The owner fetches our pool robot from the bottom by a 3 mm braided cord, and this is what he grabs at the surface. It has to float on its own, be easy to hold with a wet hand, and also be caught by the hook of a pool pole, made of 6 mm rod. The cord passes through it and is knotted behind.

Hauling the robot out full of water pulls with 70 N between hand and cord. It drifts in sun and chlorinated water all season and knocks against the pool's edge, so no sharp corners. Nothing else touches it. Plan on 30,000 a year.

PP weighs 0.9 g/cm³, so a solid injection moulding floats without foam or a sealed hollow, though only by about a gram. Plain PP can turn brittle within a season of sun and would then snap under the pull, so the grade must be a UV-stabilised one.

The handle is a wavy ring with six lobes, 98 mm across, which give wet fingers a hold. The band is 8 mm wide and 5.6 thick, with well-rounded edges. Taken as a plain ring of 40 mm radius, 70 N bends it with 0.32 x 70 x 40 = 900 N mm; over about 43 mm³ that is 21 MPa, roughly two thirds of what PP yields at.

One lobe has a 10 mm boss with a 3.4 mm hole for the cord. Right beside it an eye, 18 mm wide and nearly 10 high at its middle, takes the 6 mm hook, so a pull by the pole runs almost straight into the cord.

CAD program (CadQuery, mm):

```python
"""Handle."""

import math
import cadquery as cq

RIB_DRAFT = 0.6
LEAD_IN = 0.4
CORD_D = 3
HANDLE_R, HANDLE_W, HANDLE_T = 36, 8, 5.6
LOBES, LOBE_R, LOBE_AT = 6, 14, 31
TIE_Y = -LOBE_AT - LOBE_R


def tan(angle):
    return math.tan(math.radians(angle))


def polar(r, angle):
    return cq.Vector(r * math.cos(math.radians(angle)), r * math.sin(math.radians(angle)))


def turned(*corners):
    """A section of corners (r, z), revolved about the cord's axis."""
    section = cq.Workplane("XZ", origin=(0, TIE_Y, 0)).polyline(corners).close()
    return section.revolve(360, (0, 0), (0, 1))


def bore(d, z0, z1, draft=RIB_DRAFT):
    """A hole with a lead-in at its mouth, z0."""
    way = math.copysign(LEAD_IN, z1 - z0)
    return turned((0, z0), (d / 2 + LEAD_IN, z0), (d / 2, z0 + way), (d / 2 - abs(z1 - z0) * tan(draft), z1), (0, z1))


def lobes(grow, thick):
    """A disc with round lobes, blended into it by arcs."""
    disc_r, lobe_r, blend_r = HANDLE_R + grow, LOBE_R + grow, 12 - grow
    blend_at, apart = disc_r + blend_r, lobe_r + blend_r
    # angle between the centres of a lobe and its blends
    swing = math.degrees(math.acos((blend_at**2 + LOBE_AT**2 - apart**2) / (2 * blend_at * LOBE_AT)))
    step = 360 / LOBES

    start = polar(disc_r, -90 - swing)
    shape = cq.Workplane("XY", origin=(0, 0, -thick / 2)).moveTo(start.x, start.y)
    for i in range(LOBES):
        angle = -90 + i * step
        lobe = polar(LOBE_AT, angle)
        middles, ends = [], []
        for side in (-swing, swing):
            centre = polar(blend_at, angle + side)
            from_lobe = (centre - lobe).normalized()
            middles.append(centre - (centre.normalized() + from_lobe).normalized() * blend_r)
            ends.append(lobe + from_lobe * lobe_r)
        shape = (
            shape.threePointArc(middles[0], ends[0])
            .threePointArc(polar(LOBE_AT + lobe_r, angle), ends[1])
            .threePointArc(middles[1], polar(disc_r, angle + swing))
            .threePointArc(polar(disc_r, angle + step / 2), polar(disc_r, angle + step - swing))
        )
    return shape.close().extrude(thick)


def eye(grow, thick):
    return (
        cq.Workplane("XY", origin=(0, TIE_Y + 8.75, -thick / 2))
        .rect(23 + 2 * grow, 16.5 + 2 * grow)
        .extrude(thick)
        .edges("|Z")
        .fillet(8 + grow)
    )


def band(shape, grow, thick):
    flat = shape(grow, thick).cut(shape(-grow, thick))
    return flat.faces("|Z").edges().fillet(thick / 2 - 0.2)


knob = (
    turned((0, -HANDLE_T / 2), (4.8, -HANDLE_T / 2), (5, 0), (4.8, HANDLE_T / 2), (0, HANDLE_T / 2))
    .faces("|Z")
    .edges()
    .fillet(1.5)
)

handle = (
    band(lobes, HANDLE_W / 2, HANDLE_T)
    .union(band(eye, 2.4, HANDLE_T - 1.2))  # for the hook
    .union(knob)
)
for end in (HANDLE_T / 2, -HANDLE_T / 2):
    handle = handle.cut(bore(CORD_D + 0.4, end, 0))

result = handle
```
